- Carries a coil winder's row of twelve spindles in front and their belt rollers behind.
- Datum: X from the middle plane, Z from the spindle axes.
- Spindle block, on the front: twelve 38 mm housings pass through at 55 pitch; two 10 mm dowels at X ±275, Z 18; M5 screws at X 0, ±148, ±296, Z ±29.
- Rollers, on the rear: M6 screws at X ±58 to ±278, every 55, Z -20; one M8 at X 5, Z -42.5.
- Tailstock bushes, in front: spigot 26, 16 long, X ±350, Z -2; M4 screws 6 either side, Z 18. Fingers must not reach the belts here.
- Behind: ribs, M8 at X ±185, Z -50; deck, M8 at X ±383, Z 37.
- Lower wall ends at Z -116. Screen guide on top, Z 70, M4 at X ±300. Covers begin at X ±495.
- Wires pull 60 N. 150 a year.

The wall has to place the spindle block and the belt rollers to each other, so all their holes are cut from one zero on the portal mill. It is an S235 plate, 988 x 186 x 20 mm, faced all round and painted black. The holes and the faces where other parts bolt on must be masked: paint would spoil the dowel and spigot fits, and the face that locates the row.

- **Spindle holes.** 40 mm, 1 mm clear of each housing all round. The wall therefore never touches a housing, and only its face and the two dowels locate the row. The dowel holes are 0.02 mm tight. 15 mm of steel remains between neighbouring holes.
- **Rollers.** Ten M6 threads and one M8 go right through the plate.
- **Tailstock seats.** Bored 17 mm deep for the 16 mm spigots. The 3 mm floor that remains keeps fingers from the belts when a bush is empty.
- **Fixing.** Four M8 heads are sunk 8 mm into the front and clamp 12 mm. The block's M5 threads are blind, drilled 12 mm deep.
- **Ends.** 1 mm short of the covers.

The part in build123d (millimetres):

```python
"""Upper wall.

It is drawn with z up from the machine's floor, where the spindle axes are at 943. The result has its origin in the middle of its underside, 116 below these axes.
"""

import functools
import math
from typing import NamedTuple
from build123d import *

RIGHT = (1, 0, 0)
BACK = (0, 1, 0)
FRONT = (0, -1, 0)
UP = (0, 0, 1)


def pm(half, centre=0):
    return (centre - half, centre + half)


def mid(span):
    return (span[0] + span[1]) / 2


def size(span):
    return span[1] - span[0]


def row(count, pitch, centre=0):
    return [centre + (k - (count - 1) / 2) * pitch for k in range(count)]


def around(centres, half):
    return [v for centre in centres for v in pm(half, centre)]


def grid(*axes):
    """Every point with one value from each axis; an axis is a number or a list of them."""
    points = [()]
    for values in axes:
        points = [(*p, v) for p in points for v in (values if isinstance(values, (list, tuple)) else [values])]
    return points


def facing(at, way, x_way=None):
    """The place whose z axis points along way."""
    return Location(Plane(origin=at, x_dir=x_way or (BACK if way[0] else RIGHT), z_dir=way))


class Screws(NamedTuple):
    """A screw pattern. at: where each thread begins; way: toward the head; grip: what is clamped; sink: counterbore depth."""

    standard: str
    d: float
    length: float
    grip: float
    way: tuple
    at: list
    sink: float = 0


class Idler(NamedTuple):
    """A flanged roller on a belt's back, whose post is turned about an off-centre screw and clamped by it. drop: below the spindles."""

    d: float
    track: float
    post: float
    screw: float
    throw: float
    drop: float


CAP, BUTTON, GRUB = "ISO4762", "ISO7380", "ISO4026"
PITCH = {3: 0.5, 4: 0.7, 5: 0.8, 6: 1, 8: 1.25, 10: 1.5, 16: 2}
CLEARANCE = {3: 3.4, 4: 4.5, 5: 5.5, 6: 6.6, 8: 9, 10: 11}
COUNTERBORE = {3: 6.5, 4: 8, 5: 10, 6: 11, 8: 15, 10: 18}
PIN_GRIP = 0.02
SHEET = 1.5
SPINDLES, SPINDLE_PITCH, SPINDLE_HEIGHT = 12, 55, 943
SPINDLE_XS = row(SPINDLES, SPINDLE_PITCH)
FRONT_WALL_X = pm(494)
FRONT_WALL_Y = (402, 422)
UPPER_WALL_Z = (827, 1013)
RIB_AT = 185
DECK_Z = (970, 990)
SPINDLE_FLANGE_Y = (386, FRONT_WALL_Y[0])
HOUSING_D = 38
HOUSING_WAY_D = HOUSING_D + 2
DOWEL = (10, 24)
BLOCK_DOWELS = grid(pm(5 * SPINDLE_PITCH), SPINDLE_HEIGHT + 18)
LINKS = [n for n in range(1, SPINDLES) if n != SPINDLES // 2]  # link belt n lies on spindles n and n + 1, an odd one on the rear track
LINK_IDLER = Idler(28, 10, 16, 6, 3, 20)
MOTOR_IDLER = Idler(40, 16, 24, 8, 5, 42.5)
IDLER_XS = {n: mid(SPINDLE_XS[n - 1 : n + 1]) for n in LINKS}
TAIL_BUSH_AT, TAIL_BUSH_Y, TAIL_BUSH_D = (350, 941), (396, 418), 26
UPPER_WALL_SCREWS = Screws(CAP, 8, 25, 12, FRONT, grid(pm(RIB_AT), FRONT_WALL_Y[1], 893), 8)
DECK_FRONT_SCREWS = Screws(CAP, 8, 25, 12, FRONT, grid(pm(383), FRONT_WALL_Y[1], mid(DECK_Z)), 8)
SPINDLE_BLOCK_SCREWS = Screws(BUTTON, 5, 25, size(SPINDLE_FLANGE_Y), FRONT, grid(row(5, 148), FRONT_WALL_Y[0], pm(29, SPINDLE_HEIGHT)))
TAIL_BUSH_SCREWS = Screws(CAP, 4, 10, 2, FRONT, grid(around(pm(TAIL_BUSH_AT[0]), 6), FRONT_WALL_Y[0], 961), 4)
LOWER_GUIDE_SCREWS = Screws(BUTTON, 4, 8, SHEET, UP, grid(pm(300), mid(FRONT_WALL_Y), UPPER_WALL_Z[1]))
CUT = Mode.SUBTRACT
WAY = {"x": RIGHT, "y": BACK, "z": UP}


def section_plane(axis, at):
    return {"x": Plane.YZ.offset(at), "y": Plane.XZ.offset(-at), "z": Plane.XY.offset(at)}[axis]


def block(xs, ys, zs, mode=Mode.ADD):
    with Locations((mid(xs), mid(ys), mid(zs))):
        Box(abs(size(xs)), abs(size(ys)), abs(size(zs)), mode=mode)


def boss(axis, span, d, at=(0, 0), mode=Mode.ADD):
    with BuildSketch(section_plane(axis, span[0])) as section, Locations(*(at if isinstance(at, list) else [at])):
        Circle(d / 2)
    extrude(section.sketch, size(span), WAY[axis], mode=mode)


def bore(axis, span, d, at=(0, 0)):
    boss(axis, span, d, at, CUT)


@functools.cache
def screw_hole(standard, d, length, grip, sink):
    """Counterbore, clearance hole, thread two pitches past the tip, and the tap drill two pitches further."""
    tapped_to = grip - length - 2 * PITCH[d]
    with BuildPart() as hole:
        if standard == GRUB:
            boss("z", (-length - 1, sink), d)
        else:
            boss("z", (tapped_to, 0), d)
            boss("z", (tapped_to - 2 * PITCH[d], tapped_to), round(d - PITCH[d], 1))
            boss("z", (0, grip), CLEARANCE[d])
            if sink:
                boss("z", (grip, grip + sink), COUNTERBORE[d])
    return hole.part


def holes(*patterns, frame=Location()):
    """What a piece has of each screw pattern: clearance where it is clamped, thread where it takes the screw."""
    for screws in patterns:
        hole = screw_hole(*screws[:4], screws.sink)
        with Locations(*[frame * facing(at, screws.way) for at in screws.at]):
            add(hole, mode=CUT)


def thread(axis, span, d, at=(0, 0), pitch=None, male=False):
    return [
        {"male": male, "d": d, "pitch": pitch or PITCH[d], **{end: section_plane(axis, s).from_local_coords(p) for end, s in zip(("from", "to"), span)}}
        for p in (at if isinstance(at, list) else [at])
    ]


def tapped(axis, span, d, at=(0, 0), pitch=None):
    bore(axis, span, d, at)
    return thread(axis, span, d, at, pitch)


def done(builder, threads=(), datum=Vector()):
    """A piece that stands around its own origin, with its threads."""
    piece = builder.part
    piece.datum = datum
    piece.threads = [{**t, "from": tuple(t["from"] - datum), "to": tuple(t["to"] - datum)} for t in threads]
    return piece


def centred(builder, threads=()):
    """A piece drawn from the machine's sizes gets its origin in the middle of its underside; datum is where that lies in the machine."""
    box = builder.part.bounding_box()
    datum = Vector(round(box.center().X, 1), round(box.center().Y, 1), round(box.min.Z, 1))
    with BuildPart() as piece, Locations(-datum):
        add(builder.part)
    return done(piece, threads, datum)


front, rear = FRONT_WALL_Y
idlers = {LINK_IDLER: list(IDLER_XS.values()), MOTOR_IDLER: [0]}
with BuildPart() as p:
    block(FRONT_WALL_X, FRONT_WALL_Y, UPPER_WALL_Z)
    bore("y", FRONT_WALL_Y, HOUSING_WAY_D, grid(SPINDLE_XS, SPINDLE_HEIGHT))
    bore("y", (front, TAIL_BUSH_Y[1] + 1), TAIL_BUSH_D, grid(pm(TAIL_BUSH_AT[0]), TAIL_BUSH_AT[1]))  # blind, to keep fingers from the belts
    bore("y", FRONT_WALL_Y, DOWEL[0] - PIN_GRIP, BLOCK_DOWELS)
    threads = []
    for idler, xs in idlers.items():
        threads += tapped("y", (rear, front), idler.screw, [(x + math.copysign(idler.throw, x), SPINDLE_HEIGHT - idler.drop) for x in xs])
    holes(UPPER_WALL_SCREWS, DECK_FRONT_SCREWS, SPINDLE_BLOCK_SCREWS, TAIL_BUSH_SCREWS, LOWER_GUIDE_SCREWS)

result = centred(p, threads)
```
